- The yoke hangs a running robot's thigh from its hip. It is turned sideways by one drive and carries the output of another, which twists the thigh.
- Datum: the point where the roll axis (fore and aft) meets the thigh's axis.
- Roll drive: output face 47 mm ahead, six M6 threads on 38 mm, a 14 mm spigot and a 4 mm pin.
- Thigh drive: output face 75 mm below, looking up, six M5 threads on 36 mm, a 14 mm spigot and a 4 mm pin. Its cable comes up through the middle. The thigh's drum, 116 mm across, turns 1 mm below that face.
- Behind, a separate cheek 54 mm wide carries a second roll bearing. Its front face is 47 mm behind the datum, and it must be set in line with the drive.
- Between them swings the hip housing, 54 mm in radius and 92 mm long, from -20 to 45 degrees. On its front, 38 mm or more from the roll axis, stand an arc 2.5 mm high and a stop 5 mm high, which meets the front cheek's edge at 48 degrees.
- Peaks: 165 N m in roll, 60 N m in twist, 1,200 N upward.
- 100 a year, used outdoors.

The hip housing must enter between two bearings, so the yoke is an L: front cheek and floor in one piece, with the rear cheek added last. It is milled from 7075.

The front cheek is 9 mm thick and 54 wide, and takes six M6 screws. In its own plane it is weakest where a recess 42 mm wide leaves 4 mm of thickness: 165,000 / 3,230 mm³ = 51 MPa. The hard place is its foot, where the torque turns into the 8 mm floor. A 10 mm fillet runs round that foot. Stress there is estimated at 210 MPa. The bare metal endures about 160 MPa reversed, and anodised about 120; in pulses from zero that allows a peak of 2 / (1/120 + 1/570) = 198 MPa. So the foot as drawn is 6% over. Before it is made, the floor must grow upward to 10 mm, with the heads of its M5 screws sunk 2 mm: about 210 x (8/10)² = 134 MPa, which has to be tested. The cheek runs 1 mm from the hip housing.

At the rear the floor rises to 14 mm, to surround three M5 threads and two 5 mm dowels. The dowels line up the second bearing. The floor's centre hole passes the cable, and M3 threads to either side serve a cable saddle on left or right legs. Shallower recesses and slits mark the rest of the front face.

The model, in CadQuery:

```python
"""Hip yoke."""

import cadquery as cq

DOWEL_D = 5
DOWEL_DEPTH = 9
SPIGOT_D = 14  # of the output flange in its link
DRIVE_FACE = 6  # from a drive's mounting face to its output
HIP_HALF = 41
HUB_R = 27
CHEEK = 9
YOKE_HALF = 41
DRUM_D = 116
YOKE_IN = HIP_HALF + DRIVE_FACE
YOKE_OUT = YOKE_IN + CHEEK
YOKE_UNDER = -81 + DRIVE_FACE
YOKE_FLOOR = YOKE_UNDER + 8
YOKE_ROOT = 10  # the fillet round the foot of the front cheek, which hands the roll torque to the floor
YOKE_SLITS = ((0, -23, 7, 90), (-12, -44.5, 15, -32), (12, -44.5, 15, 32))  # x, z, length, slant

under = cq.Workplane("XY", origin=(0, 0, YOKE_UNDER))
top = cq.Workplane("XY", origin=(0, 0, YOKE_FLOOR))
front = cq.Workplane("XZ", origin=(0, -YOKE_OUT, 0))
back = cq.Workplane("XZ", origin=(0, YOKE_IN, 0))

# floor and front cheek
cheek = (
    cq.Workplane("XZ", origin=(0, -YOKE_IN, 0))
    .moveTo(-HUB_R, YOKE_UNDER)
    .lineTo(HUB_R, YOKE_UNDER)
    .lineTo(HUB_R, 0)
    .threePointArc((0, HUB_R), (-HUB_R, 0))
    .close()
    .extrude(CHEEK)
)
yoke = (
    under.center(0, (YOKE_IN - YOKE_OUT) / 2)
    .rect(2 * YOKE_HALF, YOKE_IN + YOKE_OUT)
    .extrude(YOKE_FLOOR - YOKE_UNDER)
    .union(cheek)
    .edges()
    .filter(
        lambda e: abs(e.Center().z - YOKE_FLOOR) < 1e-4
        and abs(e.Center().x) < HUB_R + 1
        and e.Center().y < 0
    )
    .fillet(YOKE_ROOT)
)

# outline of the floor
height = HUB_R + 1 - YOKE_UNDER
outline = (
    under.circle(DRUM_D / 2 - 4)
    .extrude(height)
    .intersect(under.rect(2 * YOKE_HALF, 2 * YOKE_IN).extrude(height))
    .union(under.center(0, -YOKE_OUT / 2).rect(2 * HUB_R, YOKE_OUT).extrude(height))
    .edges("|Z")
    .filter(lambda e: -YOKE_OUT + 1 < e.Center().y < -HUB_R)
    .fillet(10.5)
)
yoke = yoke.intersect(outline)

# pad for the rear cheek's screws and dowels
pad = top.center(0, YOKE_IN - 8).rect(52, 16).extrude(6).edges("|Z").fillet(2)
yoke = yoke.union(pad)

# pockets and slits in the front
pocket = front.center(0, -63).rect(42, 10).extrude(-5).edges("|Y").fillet(2.5)
window = (
    front.polyline([(2, -28), (21, -28), (21, -42), (2, -54)])
    .close()
    .extrude(-1.5)
    .edges("|Y")
    .fillet(2.2)
)
yoke = yoke.cut(pocket).cut(window).cut(window.mirror("YZ"))
for x, z, length, slant in YOKE_SLITS:
    yoke = yoke.cut(front.pushPoints([(x, z)]).slot2D(length, 4.4, slant).extrude(-3.5))

# roll output: spigot, clocking pin and screws
yoke = (
    yoke.copyWorkplane(front)
    .circle((SPIGOT_D + 0.1) / 2)
    .cutBlind(-CHEEK)
    .copyWorkplane(front)
    .pushPoints([(0, 19)])
    .circle(4.1 / 2)
    .cutBlind(-CHEEK)
    .copyWorkplane(front)
    .polarArray(19, 0, 360, 6)
    .cboreHole(6.6, 12, 2, CHEEK)
)

# yaw output: spigot, clocking pin and screws, and the tie's tapped holes
floor = YOKE_FLOOR - YOKE_UNDER
yoke = (
    yoke.copyWorkplane(top)
    .circle((SPIGOT_D + 0.1) / 2)
    .cutBlind(-floor)
    .copyWorkplane(top)
    .pushPoints([(0, 18)])
    .circle(4.1 / 2)
    .cutBlind(-floor)
    .copyWorkplane(top)
    .polarArray(18, 0, 360, 6)
    .circle(5.5 / 2)
    .cutBlind(-floor)
    .copyWorkplane(top)
    .pushPoints([(-33, 14), (33, 14)])  # the second for the right leg
    .circle(3 / 2)
    .cutBlind(-floor)
)

# tapped holes for the rear cheek, with room for the tap's lead
cheek_screws = [(x, YOKE_UNDER + 8) for x in (-11, 0, 11)]
yoke = (
    yoke.copyWorkplane(back)
    .pushPoints(cheek_screws)
    .circle(5 / 2)
    .cutBlind(11.2)
    .copyWorkplane(back)
    .pushPoints(cheek_screws)
    .circle(4.2 / 2)
    .cutBlind(12.8)
)

# dowel seats with a lead-in
dowel_seat = (
    cq.Workplane("XY")
    .polyline(
        [
            (0, 0),
            (DOWEL_D / 2 + 0.4, 0),
            (DOWEL_D / 2, -0.4),
            (DOWEL_D / 2, -DOWEL_DEPTH - 0.5),
            (DOWEL_D / 2 - 0.1, -DOWEL_DEPTH - 0.5),
            (DOWEL_D / 2 - 0.1, -DOWEL_DEPTH - 2),
            (0, -DOWEL_DEPTH - 2),
        ]
    )
    .close()
    .revolve(360, (0, 0, 0), (0, 1, 0))
)
for x in (-20, 20):
    yoke = yoke.cut(dowel_seat.translate((x, YOKE_IN, YOKE_UNDER + 8)))

result = yoke
```
